This is the upright that carries a wind tunnel model's front support on its balance. One is needed each year.

Heights are from its foot. The top end is at 1,068 mm and carries a socket for the strut's upper length; a flange holds the foot. Both are made to suit your section. An M16 rod runs down the middle and pulls socket and foot together with 70 kN. The worst air load is 1,000 N sideways, acting 1,772 mm above the foot. Under it the column's own bending may move its top by no more than 3 mm, because a fixed fairing stands close round the strut and must not be touched.

The column passes a 110 mm hole between 422 and 433 mm. Near its top the fairing's wall is 58 mm from the axis, and the whole column may sway 7 mm there. Indoors, dry.

The 3 mm limit settles this part, not strength. A round tube is equally stiff in every direction and lets the rod run down its middle, so I saw it from stock S235 tube. A stronger steel would bend just as far.

With 80 mm outside and a 12 mm wall, the second moment of area is 1.53 million mm⁴. The top then moves 1,000 × 1,068² × (3 × 1,772 − 1,068) / (6EI) = 2.5 mm. An 8 mm wall would give 3.2 mm and miss the limit.

Stress is low. Bending at the foot gives 1,772 N m / 38,200 mm³ = 46 MPa, and the rod's pull adds 70,000 / 2,564 = 27 MPa.

The 80 mm diameter leaves 15 mm all round in the 110 mm hole and 18 mm to the fairing's wall. The tube is cut square to 1,068 mm and has no other features; flange and socket are welded to its ends.

The part in CadQuery (millimetres):

```python
"""Column."""

import cadquery as cq

DECK = 900  # the tunnel floor above the pit floor
COLUMN_D, COLUMN_WALL, COLUMN_TOP = 80, 12, DECK + 640  # stiff enough to stay clear of its fairing under the full side force
SHIM = 2  # shims under the deck's posts and at the balance links are chosen at fitting
PLATFORM_T = 20
PLATFORM_Z = 225
CELL = (51, 25, 76)
FLEXURE_L = 62
LINK_L = CELL[2] + 2 * FLEXURE_L
WEIGHED_T = 25
EARTH_Z = PLATFORM_Z + PLATFORM_T
WEIGHED_Z = EARTH_Z + SHIM + LINK_L
COLUMN_Z = WEIGHED_Z + WEIGHED_T
COLUMN_L = COLUMN_TOP - COLUMN_Z
diameter = COLUMN_D
wall = COLUMN_WALL
length = COLUMN_L

result = (
    cq.Workplane("XY")
    .circle(diameter / 2)
    .circle(diameter / 2 - wall)
    .extrude(length)
)
```
